- Connects a service hose and a vacuum gauge to a refrigeration vacuum pump, both at once.
- Datum: the pump frame's top face, on the axis of its threaded inlet (M10 x 1, 14 mm deep, with a 7.5 mm passage below).
- Two ports, one upward and one level, toward the side: 1/4 in SAE flare, 7/16-20 UNF, 45° seat, SAE J513.
- The frame's top runs on 22 mm under the side port. Hose nuts and screw caps up to 17 mm across must turn freely there.
- Each port holds the eye of a rubber strap, 1 mm thick with a 9.8 mm hole, which is stretched on over the thread and must stay on with the cap off.
- Tight at 10 Pa; hoses are changed daily, by hand or spanner.
- 20,000 a year.

Flare seats are made and broken every day and must stay smooth, so the tee is brass CW617N. It is hot forged to shape, and each of the three ends is then turned, drilled and threaded, with cone and thread cut together.

The side port's axis is 12 mm above the frame, so a 17 mm cap clears the top face by 3.5 mm. The upper port starts at 20 mm. The bores are 4.8 mm straight through and 4.7 mm in the branch, about as wide as the nose of the flare allows.

Behind each thread is a neck, 9.4 mm in diameter and 2.2 mm long. The strap's eye lies loose in it and can't slip back over the 11.1 mm thread by itself. The M10 x 1 stem is 12 mm long with a relief under the body, so it screws down to within a turn of the frame; sealant in the thread makes it tight and holds the branch at its angle. Two round pads, 15 mm apart, take a spanner.

The model, in CadQuery:

```python
"""Inlet tee."""

from math import radians, tan
import cadquery as cq

FLARE_D = 11.11
FLARE_BORE = 4.8
FLARE_L = 12.7
FLARE_NECK = (9.4, 2.2)
FLARE = [(FLARE_D / 2, FLARE_NECK[1]), (FLARE_D / 2, 8.5), (4.35, 9.7), (4.35, 11.1), (2.75, FLARE_L)]
BRANCH_BORE = 4.7
TEE_D, TEE_H, BRANCH_Z, BRANCH_L, STEM_L, STEM_NECK = 14, 20, 12, 10, 12, (8.6, 2)


def turned(*points):
    """A body of revolution about Z from (radius, z) corners."""
    return cq.Workplane("XZ").polyline(points).close().revolve(360, (0, 0, 0), (0, 1, 0))


def boss(d, z0, z1, draft=2):
    """A cone that is d across at z1 and grows by its draft toward z0."""
    return turned((0, z0), (d / 2 + abs(z1 - z0) * tan(radians(draft)), z0), (d / 2, z1), (0, z1))


branch_plane = cq.Workplane("XZ", origin=(0, 0, BRANCH_Z))

body = cq.Workplane("XY").circle(TEE_D / 2).extrude(TEE_H)
body = body.union(branch_plane.circle((TEE_D - 1) / 2).extrude(BRANCH_L))
for side in (90, -90):  # spanner pads
    pad = boss(9, 0, TEE_D / 2 + 0.5, 7)
    body = body.union(pad.rotate((0, 0, 0), (0, 1, 0), side).translate((0, 0, BRANCH_Z)))

neck, stem = FLARE_NECK[0] / 2, STEM_NECK[0] / 2
body = body.union(
    turned((0, 0), (stem, 0), (stem, -STEM_NECK[1]), (5, -STEM_NECK[1]), (5, 0.8 - STEM_L), (4.2, -STEM_L), (0, -STEM_L))
)  # M10 x 1

flare = turned((0, 0), (neck, 0), (neck, FLARE_NECK[1]), *FLARE, (0, FLARE_L))
body = body.union(flare.translate((0, 0, TEE_H)))
body = body.union(flare.rotate((0, 0, 0), (1, 0, 0), 90).translate((0, -BRANCH_L, BRANCH_Z)))

bore = cq.Workplane("XY", origin=(0, 0, -STEM_L)).circle(FLARE_BORE / 2).extrude(STEM_L + TEE_H + FLARE_L)
branch_bore = branch_plane.circle(BRANCH_BORE / 2).extrude(FLARE_L + BRANCH_L)

result = body.cut(bore).cut(branch_bore)
```
